A stub axle carries one 160 mm wheel of an indoor robot and brings it the motor's torque, 2.2 N m at peak. Counting outward from the inner face of its bearings, two 608 rings (bore 8, inner-ring shoulder 12.5) with a spacer fill 0 to 20 mm and an 8 mm circlip sits at 0; a coupling hub of 8 mm bore clamps it from −14.5 to −4.5, and a plastic wheel hub with a 10.1 mm bore and flats 8.1 apart lies from 23 to 33, held by an M4 screw and washer in the axle's end. The tyre's middle, at 27 mm, takes up to 40 N upward and 24 N sideways at the floor; 3,000 a year, in dry rooms with hair and dust.

Sideways load at the tyre decides the section. At the outer bearing's edge, 24 × 80 + 40 × 7 = 2,200 N mm acts on an 8 mm round of 50 mm³, or 44 MPa, with 22 MPa of torsion at peak torque. C45 steel carries that with plenty in hand.

The axle is turned, 47.7 mm long, and blackened. A collar 12 mm across and 3 mm long fills the space between bearing and wheel. It stays under the 12.5 mm shoulder, so it touches only the inner ring. A groove at the other end of the bearings takes the circlip.

The wheel's seat is 10 mm with two milled flats 8 mm apart, which turn the wheel without a key. It stops 0.3 mm short of the hub's face, so the washer clamps the wheel and not the axle. The end is tapped M4, 8.5 mm deep.

CAD program (FreeCAD, mm):

```python
"""Axle."""

import FreeCAD as App
import Part
from FreeCAD import Vector

Z = Vector(0, 0, 1)
AXLE_X = 135
CRADLE_X = 150
HUB_X = 173
SHAFT_D = 8
WHEEL_BEARING, WHEEL_SPACER = (8, 22, 7, 12.5), 6  # 608: bore, outside, width, inner ring's shoulder
HUB_BORE, HUB_FLATS, HUB_L, COLLAR_D = 10, 8, 10, 12
END_THREAD, AXLE_GROOVE = (8.5, 11), (7.6, 0.9)  # depths tapped M4 and drilled; groove for DIN 471 8 x 0.8


def slab(x0, x1, y0, y1, z0, z1):
    return Part.makeBox(x1 - x0, y1 - y0, z1 - z0, Vector(x0, y0, z0))


def turned(*outline):
    """A solid of revolution about z through (radius, z) corners."""
    points = [Vector(x, 0, z) for x, z in outline]
    face = Part.Face(Part.makePolygon(points + [points[0]]))
    return face.revolve(Vector(0, 0, 0), Z, 360)


def drilled(at, way, d, depth):
    """A blind hole with the drill's point."""
    hole = Part.makeCylinder(d / 2, depth, at, way)
    point = Part.makeCone(d / 2, 0, 0.3 * d, at + way * depth, way)
    return hole.fuse(point)


def stack(bearing, spacer):
    return 2 * bearing[2] + spacer


def clip_groove(r, face, d, width):
    return [(r, face - width), (d / 2, face - width), (d / 2, face), (r, face)]


def axle_stations():
    """From the axle's inner end: the circlip's face, the collar, the wheel's seat and the outer end."""
    clip = CRADLE_X - AXLE_X
    return clip, clip + stack(WHEEL_BEARING, WHEEL_SPACER), HUB_X - AXLE_X, HUB_X + HUB_L - 0.3 - AXLE_X


clip, collar, hub, end = axle_stations()
r, seat = SHAFT_D / 2, HUB_BORE / 2
axle = turned((0, 0), (r - 0.5, 0), (r, 0.5), *clip_groove(r, clip, *AXLE_GROOVE), (r, collar),
              (COLLAR_D / 2, collar), (COLLAR_D / 2, hub), (seat, hub), (seat, end - 0.5), (seat - 0.5, end), (0, end))
axle = axle.cut([slab(HUB_FLATS / 2, 9, -9, 9, hub, end), slab(-9, -HUB_FLATS / 2, -9, 9, hub, end)])
top = Vector(0, 0, end)
axle = axle.cut([drilled(top, -Z, 3.3, END_THREAD[1]), Part.makeCylinder(2, END_THREAD[0], top, -Z)])

result = axle.removeSplitter()
Part.show(result)
```
